Six wire-winding spindles turn at 5,000 rpm, side by side at 120 mm pitch, and each needs a bearing housing that can be built on the bench and fitted from the front. All positions are from the front face of the 25.4 mm thick mounting bar, which has a 50 mm bore and three M5 threads on a 66 mm circle.

Two 42 × 12 mm bearings lie from 78.6 to 54.6 mm ahead and locate the spindle. A 56 mm cap closes them at 80.6 mm ahead, with a 2 mm spigot and three M3 screws on a 49 mm circle. A 37 × 9 mm bearing lies from 30.9 to 39.9 mm behind and must float. The belt pulls with up to 450 N, 60.4 mm behind. Make 360 a year.

I turn the housing from one aluminium bar, 120.1 mm long, with a flange that bears on the mounting bar and a 49.98 mm pilot that fills its bore.

The bearing centres are 102 mm apart. The belt pulls 25 mm behind the rear one, which therefore takes 450 × 127/102 = 560 N. Its seat has a 6.5 mm wall.

In front, the 42 mm bore is 25.6 mm deep. The two bearings take 24 mm and the cap's spigot, which holds the outer rings against a shoulder, takes 2. A bore of the full 26 mm couldn't be relied on to clamp them: each bearing may be up to 0.12 mm narrower than its nominal 12 mm, so the cap could land on the housing and leave the rings 0.24 mm of end play. The housing's front end therefore lies 80.2 mm ahead, where the cap stands 0.16 to 0.4 mm off it and bears on the rings alone. At the rear, the 37 mm bore is 9.5 mm deep, which leaves 0.5 mm between the floating bearing and its shoulder. Between them the bore narrows to 34 mm and forms both shoulders.

The 56 mm body matches the cap and leaves 7 mm of wall for the M3 threads. The M5 heads are 8.5 mm across on the 66 mm circle, so they clear the body by 0.75 mm and just fit the 75 mm flange. That flange is 8 mm thick.

The part in FreeCAD (millimetres):

```python
"""Cartridge. z = 0 is the face that bears on the mounting bar, and +z points to the rear. The front pair of bearings locates the spindle; the rear one floats."""

import math
import FreeCAD as App
import Part
from FreeCAD import Vector

Z = Vector(0, 0, 1)
GUIDE_H = 28
COLUMN_Y = 518
SLIDE_Y = COLUMN_Y - GUIDE_H
SLIDE_T = 20
PULLEY_L = 31
BELT_MID = 10.5
IDLER_MID = 15
BOX_T = 25.4
BOX_BACK = SLIDE_Y - SLIDE_T
BOX_FRONT = BOX_BACK - BOX_T
FLYER_BELT_Y = SLIDE_Y + IDLER_MID
CARTRIDGE_Y = 364
FRONT_BEARING_Y = 366
CAP_PCD = 49
CAP_GAP = 0.4  # between the cap and the housing, so that the cap bears on the outer rings alone
CARTRIDGE_D, CARTRIDGE_FLANGE, CARTRIDGE_FLANGE_T, CARTRIDGE_PCD, CARTRIDGE_PILOT = 56, 75, 8, 66, 50
PULLEY_END = FLYER_BELT_Y + BELT_MID
CARTRIDGE_END = PULLEY_END - PULLEY_L
FRONT_BEARING = (20, 42, 12)
REAR_BEARING = (20, 37, 9)
THREAD = {3: (0.5, 3.4), 4: (0.7, 4.5), 5: (0.8, 5.5), 6: (1, 6.6), 8: (1.25, 9), 10: (1.5, 11), 12: (1.75, 13.5), 16: (2, 17.5)}


def ring_of(pcd, count, first=45):
    return [(pcd / 2 * math.cos(a), pcd / 2 * math.sin(a)) for a in (math.radians(first + 360 * k / count) for k in range(count))]


def level(points, z):
    return [Vector(x, y, z) for x, y in points]


def rods(points, along, d, length):
    return [Part.makeCylinder(d / 2, length, p, along) for p in points]


def turned(corners):
    """A body of revolution about z, through corners (r, z) or (r, z, chamfer)."""
    spots = [Vector(c[0], 0, c[1]) for c in corners]
    points = []
    for k, corner in enumerate(corners):
        here = spots[k]
        near = [spots[k - 1], spots[(k + 1) % len(spots)]]
        points += [here + (p - here).normalize() * corner[2] for p in near] if len(corner) > 2 else [here]
    profile = Part.Face(Part.makePolygon(points + [points[0]]))
    return profile.revolve(Vector(0, 0, 0), Z, 360)


def drilled(shape, points, along, d, depth):
    """Plain holes."""
    return shape.cut(rods(points, along, d, depth))


def cleared(shape, points, along, size, depth):
    return drilled(shape, points, along, THREAD[size][1], depth)


def tapped(shape, points, along, size, depth, blind=False):
    """Threads at their major diameter; a blind one is drilled three pitches deeper."""
    pitch = THREAD[size][0]
    core, deep = round(size - pitch + 0.001, 1), depth + 3 * pitch * blind
    shape = shape.cut(rods(points, along, size, depth))
    if blind:
        shape = shape.cut(rods(points, along, core, deep))
    return shape


front, seat, back = CARTRIDGE_Y + CAP_GAP - BOX_FRONT, FRONT_BEARING_Y + 2 * FRONT_BEARING[2] - BOX_FRONT, CARTRIDGE_END - BOX_FRONT
body, rim, pilot, t = CARTRIDGE_D / 2, CARTRIDGE_FLANGE / 2, CARTRIDGE_PILOT / 2 - 0.01, CARTRIDGE_FLANGE_T
part = turned([(FRONT_BEARING[1] / 2, front, 0.5), (body, front, 0.5), (body, -t), (rim, -t, 0.5), (rim, 0, 0.5), (pilot, 0), (pilot, back, 1),
               (REAR_BEARING[1] / 2, back, 0.5), (REAR_BEARING[1] / 2, back - REAR_BEARING[2] - 0.5), (17, back - REAR_BEARING[2] - 0.5), (17, seat), (FRONT_BEARING[1] / 2, seat)])
part = cleared(part, level(ring_of(CARTRIDGE_PCD, 3, 180), 0), -Z, 5, t)
part = tapped(part, level(ring_of(CAP_PCD, 3, 0), front), Z, 3, 8, blind=True)

result = part
Part.show(result)
```
